This cover shuts the only dry box in a pool robot against 39 kPa of water and carries the pump; 30,000 a year. From the pump's axis on the box's sealing face, the opening spans U -50 to 36 and Y ±92, with twelve screw bosses at U -60.5 and 46.5, Y ±20 and ±60, and at U -58 and 44, Y ±98, and two screws from the box's side at U 3, Y ±102.5; between them lies a 3.5 mm rubber cord. Inside hangs a motor with a 12 mm pilot and screws at ±24.5 mm both ways, its 8 mm shaft needs two 8 x 22 x 7 lip seals, an M16 socket and an M10 sensor pass at Y -70 and 70, and a flow guide with a 66 mm bore stands 24 mm out on screws at U ±20, Y ±42, where a 12 mm test finger must not reach the impeller through the ring-shaped inlet.

Pressure would bend a plain 3.5 mm plate over its 93 mm short span to about 21 MPa. Glass-filled PP takes that for a while but creeps, so four ribs cross the short span. The outer two are 16 mm high and keep the cord pressed along the short sides, where screws are fewest.

Two low ribs on the inner face form a groove 4.6 mm wide and 2.6 mm deep. The cord is squeezed by a quarter, and pads at the screws stop the cover there, so tightening can't crush it.

One boss holds both lip seals in line, with a small bead at its mouth to keep them in. Four taller bosses carry the flow guide. Between plate and guide, 36 fins leave gaps of 4.2 to 4.8 mm: water passes, and neither the test finger nor the 5.6 mm probe that stands for a toddler's finger does. 20 fins would stop the test finger too, but their gaps of 9 to 10 mm would let a small child's finger through to the impeller. The closer fins cost about 15% of the inlet's open width.

All of it draws in one direction, with no slides, but the bead stands 0.2 mm in its core's way. That core must stay in the boss until the boss's outside is free of the mould, and then springs out past the bead; this stretches the mouth by 1.9%, which the plastic bears while warm.

The model, in CadQuery:

```python
"""Motor cover."""

import math
import cadquery as cq

SIDES = (1, -1)  # left, right
DRAFT = 0.8
SCREW_D = 4.2
BOSS_D = 8.6
PILOT_DEPTH = 14.5
PILOT_SHARE = 0.79
CASE = (-50, 36, 92)
CASE_WALL = 3.5
GROOVE = (4.6, 2.6)
CASE_FLANGE = (CASE[0] - 15.5, CASE[1] + 15.5, CASE[2] + 16, 8)
MOTOR_PILOT = 12
SEAL = (22, 7)
CASE_SCREWS = [(u, side * y) for u, y in ((-60.5, 20), (46.5, 20), (-60.5, 60), (46.5, 60), (-58, 98), (44, 98)) for side in SIDES]
END_SCREWS = [(3, side * 102.5) for side in SIDES]  # from the box's side
COVER_IN = GROOVE[1]
COVER_OUT = GROOVE[1] + CASE_WALL
PUMP_SCREWS = [(u, v) for u in (-24.5, 24.5) for v in (-24.5, 24.5)]
GUIDE_SCREWS = [(u, v) for u in (-20, 20) for v in (-42, 42)]
GUIDE_W = 24
GUIDE_D = 66
PORT_Y = 70
SOCKET_THREAD = (16, 10)

CASE_LENGTH = CASE[1] - CASE[0]
CASE_X = (CASE[0] + CASE[1]) / 2


def prism(length, width, start, end, draft, radius=0):
    """A block along Z that narrows toward end by draft; its corners keep their radius."""
    less = 2 * (end - start) * math.tan(math.radians(draft))
    outlines = []
    for h, by in ((start, 0), (end, less)):
        outline = cq.Sketch().rect(length - by, width - by)
        if radius:
            outline = outline.vertices().fillet(radius).reset()
        outlines.append(outline.moved(cq.Location(cq.Vector(0, 0, h))))
    return cq.Workplane("XY").placeSketch(*outlines).loft(ruled=True)


def cones(points, start, end, d, draft):
    """Round bosses or holes, d across at start, that widen toward end by draft."""
    length = abs(end - start)
    cone = cq.Solid.makeCone(
        d / 2,
        d / 2 + length * math.tan(math.radians(draft)),
        length,
        cq.Vector(0, 0, start),
        cq.Vector(0, 0, math.copysign(1, end - start)),
    )
    return cq.Workplane("XY").pushPoints(points).eachpoint(lambda loc: cone.moved(loc))


def bosses(points, tip, root, d=BOSS_D):
    return cones(points, tip, root, d, DRAFT)


def pilots(points, mouth, floor, screw=SCREW_D, share=PILOT_SHARE):
    """The cored holes in which screws form their thread."""
    return cones(points, mouth, floor, round(share * screw, 1), -0.55)


def case_block(more):
    return (
        cq.Workplane("XY")
        .center(CASE_X, 0)
        .rect(CASE_LENGTH + 2 * more, 2 * (CASE[2] + more))
        .extrude(COVER_IN + 1)
        .edges("|Z")
        .fillet(5 + more)
    )


def seal_pocket(bead, seals=1):
    """Along Z from its floor, 0.2 tight on the seal's rubber. A bead at the mouth keeps the seals in."""
    width = seals * SEAL[1]
    floor, r = (SEAL[0] / 2 - 0.11 + way * width / 2 * math.tan(math.radians(0.55)) for way in (-1, 1))
    mouth = [(r - bead, width + 0.4), (r - bead, width + 0.6)]
    return (
        cq.Workplane("XZ")
        .polyline([(0, 0), (floor, 0), (r, width + 0.1), *mouth, (r + 0.4, width + 1.1), (r + 0.4, width + 5), (0, width + 5)])
        .close()
        .revolve(360, (0, 0, 0), (0, 1, 0))
    )


cover = prism(
    CASE_FLANGE[1] - CASE_FLANGE[0], 2 * CASE_FLANGE[2], COVER_IN, COVER_OUT, draft=1, radius=CASE_FLANGE[3]
).translate((CASE_X, 0, 0))

# Two ribs make the groove for the sealing cord; pads take the screws' load
for at in (-0.6, 1.2 + GROOVE[0]):
    cover = cover.union(case_block(at + 1.8).cut(case_block(at)))
cover = cover.union(cq.Workplane("XY").pushPoints(CASE_SCREWS + END_SCREWS).circle(4).extrude(COVER_IN + 1))
cover = cover.union(bosses(PUMP_SCREWS + END_SCREWS, 17, COVER_IN + 1))
cover = cover.union(bosses(GUIDE_SCREWS, GUIDE_W, COVER_IN + 1))

# The pump's shaft passes two seals with grease between them
cover = cover.union(bosses([(0, 0)], COVER_OUT + 2 * SEAL[1] + 1, COVER_IN + 1, SEAL[0] + 6))

# Ribs; the deep ones keep the cord squeezed along the short sides
for y, high, over in ((53, 6, 7), (CASE[2], 16, 11)):
    rib = prism(CASE_LENGTH + 2 * over, 3, COVER_IN + 1, COVER_OUT + high, draft=0.8)
    for side in SIDES:
        cover = cover.union(rib.translate((CASE_X, side * y, 0)))

# Fins too close for a toddler's finger; two of them straddle each screw boss of the pump
fin = prism(5, 2.2, COVER_IN + 1, GUIDE_W - 2, draft=1).val()
cover = cover.union(
    cq.Workplane("XY").polarArray(GUIDE_D / 2 + 5.5, 0, 360, 36).eachpoint(lambda loc: fin.moved(loc))
)

cover = cover.cut(seal_pocket(0.2, 2).translate((0, 0, COVER_OUT)))
for y, d in ((0, MOTOR_PILOT + 0.1), (-PORT_Y, SOCKET_THREAD[0] + 0.2), (PORT_Y, 10.2)):
    cover = cover.cut(cq.Workplane("XY").center(0, y).circle(d / 2).extrude(10))

cover = cover.cut(pilots(PUMP_SCREWS, COVER_IN, 14.5))
cover = cover.cut(pilots(GUIDE_SCREWS, GUIDE_W, COVER_OUT + 1))
cover = cover.cut(
    cq.Workplane("XY", origin=(0, 0, -1)).pushPoints(CASE_SCREWS).circle((SCREW_D + 0.6) / 2).extrude(11)
)
cover = cover.cut(pilots(END_SCREWS, 0, PILOT_DEPTH))

result = cover
```
